This piece closes the rinse valve of a toilet and takes the supply hose. Measure from its joint with the valve's housing, in mm.

Housing side: a 22 bore, widened near its mouth to 25.1 for an O-ring, 21.5 × 2. The ring must lie between 1.5 and 4.1 deep, as the first 1.5 is a conical lead-in. Two 3.5 screws lie 17.5 to either side of the axis. A compression spring, 13 outside, must bear 4 deep, and water has to get past it.

Supply side: a female 1/2-14 NPT hose end, done up with a spanner. A flow regulator, 12.8 across and 5 long, and a 13.5 screen with a rubber rim, 2 thick, go in from here.

Drinking water at up to 6.9 bar. Make it for 40,000 units a year.

Pressure acts on the 25.1 sealed diameter, so the screws share 0.69 × 495 = 342 N. A 4 mm flange with two lobes carries that and the spanner's torque.

I mould it in acetal along its axis. A pipe thread can't be drawn that way, so the nipple is moulded with stock and the thread is turned afterwards; that also leaves no parting line across it.

The spigot, 21.8 at its root, stretches the O-ring slightly, so ring and cap go in together. Next to the flange a shoulder 24.8 across and 1.5 high pushes the ring past the lead-in and holds it in the straight bore against the pressure.

Inside the spigot four ribs bear the spring at a depth of 4 and centre it, and water runs between them. From the other end a 13 bore ends on a ledge with an 11 hole. The regulator stands on the ledge, and the screen's rim grips the bore behind it.

The part in OpenSCAD (millimetres):

```openscad
// Valve inlet.

$fn = 96;

PLAY = 0.3;
DRAFT = 1;   // degrees: walls
FINE = 0.6;  // degrees: ribs and bores
FALL = tan(FINE);
CLEAR = 3.9;
BOSS = 9;
SIDES = [-1, 1];
VALVE_BORE = 22;
VALVE_L = 29;
CAP_D = 31;
CAP_T = 4;
CAP_SCREW = 17.5;
CAP_GLAND = 25.1;
LEAD_L = 1.5;
SPRING_Z = 5;
SPRING_L = 20;
VALVE_SPRING = [13, 1.2, 5, 29.5];  // outside, wire, active coils, free length
INLET_D = 21.3;
INLET_TIP = 20.7;
INLET_TAPER = 1 / 16;
INLET_L = 16;
SCREEN_D = 13;
REGULATOR_Z = 2.5;

eps = 0.01;

r = INLET_D / 2;
coil = VALVE_SPRING[0] / 2;
seat = SPRING_Z + SPRING_L - VALVE_L;
end = CAP_T + INLET_L;

// Revolves the outline [radius, z] about Z.
module turned(points) {
    rotate_extrude() polygon(points);
}

// The cap's plate: a disc and two screw bosses, with the tangents between them.
module flange() {
    fall = CAP_T * tan(DRAFT);
    difference() {
        hull() {
            cylinder(h = CAP_T, r1 = CAP_D / 2, r2 = CAP_D / 2 - fall);
            for (s = SIDES)
                translate([0, s * CAP_SCREW, 0])
                    cylinder(h = CAP_T, r1 = BOSS / 2, r2 = BOSS / 2 - fall);
        }
        for (s = SIDES)
            translate([0, s * CAP_SCREW, -eps])
                cylinder(h = CAP_T + 2 * eps, d = CLEAR);
    }
}

module thread() {
    turned([
        [0, CAP_T / 2],
        [r, CAP_T / 2],
        [r, end - (INLET_D - INLET_TIP) / INLET_TAPER],
        [INLET_TIP / 2 + 0.6 * INLET_TAPER, end - 1.2],
        [INLET_TIP / 2 - 1.2, end],
        [0, end],
    ]);
}

// The way through the skirt, the plate and the thread.
module bore() {
    turned([
        [0, seat - 2 - eps],
        [8.7, seat - 2 - eps],
        [8.7, seat - 2],
        [8.6, 0],
        [8.5, 1],
        [5.5, 1],
        [5.5, REGULATOR_Z],
        [SCREEN_D / 2 - 0.05, REGULATOR_Z],
        [SCREEN_D / 2 + 0.15, end],
        [SCREEN_D / 2 + 0.15, end + eps],
        [0, end + eps],
    ]);
}

module skirt() {
    spigot = VALVE_BORE / 2 - 0.1;
    shoulder = (CAP_GLAND - PLAY) / 2;  // the shoulder keeps the O-ring past the lead-in
    turned([
        [0, seat - 2],
        [spigot - 0.1, seat - 2],
        [spigot, -LEAD_L],
        [shoulder, -LEAD_L],
        [shoulder + LEAD_L * FALL, 0],
        [shoulder, CAP_T / 2],
        [0, CAP_T / 2],
    ]);
}

module rib() {
    rotate([90, 0, 0])
        linear_extrude(height = 2, center = true)
            polygon([
                [4.7, 1],
                [4.8, seat],
                [coil + 0.4, seat],
                [coil + 0.8, seat - 2],
                [9.5, seat - 2],
                [9.5, 1],
            ]);
}

// The valve's cap from its joint face. Two screws hold it against pressure and spanner.
module inlet() {
    difference() {
        union() {
            flange();
            thread();
            skirt();
        }
        bore();
    }

    // ribs that seat and centre the spring, with the water passing between them
    for (angle = [0:90:270])
        rotate([0, 0, angle]) rib();
}

inlet();
```
